Please design a vacuum reservoir that is also a member of a glass lifter's welded frame. Each lifter has two, so we need 400 a year.

It spans between two flat end plates whose facing sides are 280 mm apart. The plates close it airtight. On each plate it may cover 60 mm in height, from the edge of a central well to the frame's outer edge, and 100 mm in depth; its faces should finish flush there. A 30 mm conduit passes through it from end to end. Each plate also carries one of its two air ports.

It should hold at least 1 litre net, so that the pads keep their grip when the pump stops. The pump can draw it down to 85 kPa below atmosphere. The frame works outdoors.

A standard 100 x 60 x 3 hollow section fills the place given. One square saw cut at each end makes the part, and the end plates do the rest. A folded box would leave its long airtight seam to be welded in the workshop.

Inside, the section is 54 x 94 mm. Over 280 mm that is 1.4 litres, and the conduit takes 0.2 of them, so 1.2 litres remain.

The broad wall is the one the vacuum bends. Treated as a strip held at both edges, it sees 0.085 × 94² / (2 × 3²) = 42 MPa. S355 has ample strength left for its work as a frame member, and 3 mm is thick enough to weld airtight without burning through. The section has no holes of its own, because ports and conduit enter through the end plates. The tube's only joint is then the long seam welded at the mill, and the leak test of the closed tank must take that in, along with the joints at the end plates.

The model, in CadQuery:

```python
"""Tank. Frame member and vacuum reserve of one circuit."""

import cadquery as cq

BODY_Y = 200
TANK_W, TANK_H, TANK_WALL, TANK_R = 60, 100, 3, 6  # EN 10219 100 x 60 x 3
WELL = BODY_Y - TANK_W


def box_section(w, h, wall, r):
    return (
        cq.Sketch()
        .rect(w, h)
        .vertices()
        .fillet(r)
        .reset()
        .face(cq.Sketch().rect(w - 2 * wall, h - 2 * wall).vertices().fillet(r - wall), mode="s")
    )


tank = (
    cq.Workplane("YZ")
    .placeSketch(box_section(TANK_W, TANK_H, TANK_WALL, TANK_R))
    .extrude(WELL, both=True)
)

result = tank
```
